An M5 bolt crosses a thin round tube, 16 mm outside and 13 mm inside, in a drone's landing gear, and when tightened it would flatten the tube. Something inside must take that squeeze: the bolt passes through the tube's axis at right angles, 43 mm from the nearer open end, and this part has to be slid in from there and lined up by hand. It stays wet for long periods beside aluminium, and 400 a year are needed.

The bolt's force should cross the tube through solid metal. A short plug does that, and unlike a loose spacer it can't fall over while the bolt is fitted.

It is 12.7 mm across, so it slides in with 0.3 mm of play. The walls move by no more than that before they bear on it. At 20 mm long it supports the wall for 10 mm on each side of the bolt's centre and stays straight in the bore. The 5.5 mm cross hole leaves the M5 bolt half a millimetre for lining up. Both ends have 0.4 mm chamfers to start it in the tube.

I use 6061-T6, close to the tube in the galvanic series, so the wet joint gives little cause for corrosion. It is turned and parted from bar, then cross-drilled.

CAD program (CadQuery, mm):

```python
"""Rail insert."""

import cadquery as cq

CLEAR = {3: 3.4, 4: 4.5, 5: 5.5}  # clearance holes
EDGE = 0.4  # broken edges and lead-ins
RAIL_D = 16
RAIL_WALL = 1.5
PLUG_PLAY = 0.3
INSERT_L = 20  # the solid insert keeps the bolt from crushing the tube
bore = RAIL_D - 2 * RAIL_WALL

bolt_hole = cq.Workplane("XZ").circle(CLEAR[5] / 2).extrude(bore / 2, both=True)

result = (
    cq.Workplane("XY")
    .circle((bore - PLUG_PLAY) / 2)
    .extrude(INSERT_L / 2, both=True)
    .faces("<Z or >Z")
    .edges()
    .chamfer(EDGE)
    .cut(bolt_hole)
)
```
